- Face and floor of a lamp module that slides out of a medical stand; carries about 1 kg. 400 a year.
- Opening: 88 wide, 132 high, upper corners 3. Datum: its centre line and bottom edge, seen from outside; depths from the face.
- Side rails: grooves 2.5 high, 87.4 between their bottoms, floor 0.45 up.
- Fan behind the face: 10 right, 100 up, two M4 at the upper left and lower right of a 50 square; blows out 5.6 l/s through a ring of 26 inside and 57 outside diameter.
- Lamp-change shaft: 12 mm bush, on centre, 60 up.
- Snap-in latch: 16 × 14, 30 left, 18 up.
- On the floor, M3 from below: igniter on centre, 37 and 87 deep; bulkhead 28 each side, 121.5 deep; connector 15 each side, 152 deep, its mating face at 162.
- Earth stud: 4 mm hole, 32 right, 108 deep.
- Fingers stay out.

Face and floor must keep their angle: one degree off puts the face's top 2.3 mm out of line with the opening. The connector at the far end is led to its socket by the rails. Bent from one sheet they have no joint to shift, and the earth stud on the floor earths the face as well. I use 5052 aluminium, 2 mm thick, which takes a bend of 2 mm inside radius and fits the grooves with 0.5 mm of play.

The tray is 87 mm wide, 0.5 mm inside the opening at each edge. The floor clears the opening's bottom edge by the same 0.5 mm, so all screws from below are countersunk. Its front corners are chamfered to find the rails.

The grille is cut by the same laser: slots 4 mm wide keep fingers out. The 14 slots before the fan open about 7 cm² to its blades, the rest being covered by its hub and frame, so the air leaves at about 8 m/s. Fifteen more lie beside and below it. Paint is masked round the earth stud.

The part in CadQuery (millimetres):

```python
"""Module tray. The module's face with its grilles, bent from one sheet with the floor that slides in the rails.
x runs inward from the face's outside at -287; y runs to the left, seen from outside, with the opening's centre line at -12; z runs up, with the opening's bottom edge at 24."""

import cadquery as cq

SIDES = (1, -1)
CLEAR = {2: 2.4, 3: 3.4, 4: 4.5, 5: 5.5, 6: 6.6, 8: 9, 10: 11}
lamp_panel_x = -285
lamp_panel_t = 2
turret_spot = (-12, 84)
module_window = (-56, 32, 24, 156)
module_gap = 0.5
latch_spot = (18, 42)
tray_bottom = module_window[2] + module_gap
tray_top = tray_bottom + lamp_panel_t
tray_front = -125
grille_slots = [*((y, 113 + 6 * k, width) for y, width in ((-40, 21), (-16, 21), (17, 14)) for k in range(7)), *((y, 37 + 6 * k, 21) for y in (-40, -16) for k in range(4))]
bulkhead_x = -170.5
bulkhead_t = 10
tray_earth_spot = (-179, -44)
fan_spot = (-22, 124)
fan_screws = [(fan_spot[0] + s * 25, fan_spot[1] + s * 25) for s in SIDES]
igniter_screws = [(x, turret_spot[0]) for x in (-250, -200)]
bulkhead_screws = [(bulkhead_x + bulkhead_t / 2, turret_spot[0] + s * 28) for s in SIDES]
drawer_plug_screws = [(tray_front - 10, turret_spot[0] + s * 15) for s in SIDES]

y0, y1 = module_window[0] + module_gap, module_window[1] - module_gap
face_top = module_window[3] - module_gap
face, t = lamp_panel_x - lamp_panel_t, lamp_panel_t

# the bent sheet
tray = (
    cq.Workplane("XZ", origin=(0, y1, 0))
    .polyline([
        (face, tray_bottom),
        (tray_front, tray_bottom),
        (tray_front, tray_top),
        (lamp_panel_x, tray_top),
        (lamp_panel_x, face_top),
        (face, face_top),
    ])
    .close()
    .extrude(y1 - y0)
)
tray = tray.edges("|Y and <X and <Z").fillet(2 * t)
tray = tray.edges(cq.selectors.NearestToPointSelector((lamp_panel_x, (y0 + y1) / 2, tray_top))).fillet(t)
tray = tray.edges("|Z and >X").chamfer(3)
tray = tray.edges("|X and >Z").fillet(3 - module_gap)

# openings in the face
outside = cq.Workplane("YZ", origin=(face, 0, 0))
for width in (21, 14):
    spots = [(y, z) for y, z, w in grille_slots if w == width]
    tray = tray.copyWorkplane(outside).pushPoints(spots).slot2D(width, 4).cutBlind(t)
for spots, d in ((fan_screws, CLEAR[4]), ([turret_spot], 12)):
    tray = tray.copyWorkplane(outside).pushPoints(spots).circle(d / 2).cutBlind(t)
tray = tray.copyWorkplane(outside).pushPoints([latch_spot]).rect(16.4, 14.4).cutBlind(t)

# holes in the floor, drilled from below, where the local y axis points to -y
underside = cq.Workplane(cq.Plane(origin=(0, 0, tray_bottom), xDir=(1, 0, 0), normal=(0, 0, -1)))
tray = (
    tray.copyWorkplane(underside)
    .pushPoints([(x, -y) for x, y in igniter_screws + bulkhead_screws + drawer_plug_screws])
    .cskHole(CLEAR[3], 2.24 * 3 + 0.2, 90, depth=t)
)
tray = (
    tray.copyWorkplane(underside)
    .pushPoints([(tray_earth_spot[0], -tray_earth_spot[1])])
    .hole(4, t)  # for the earth stud, round which the coat is masked
)

result = tray
```
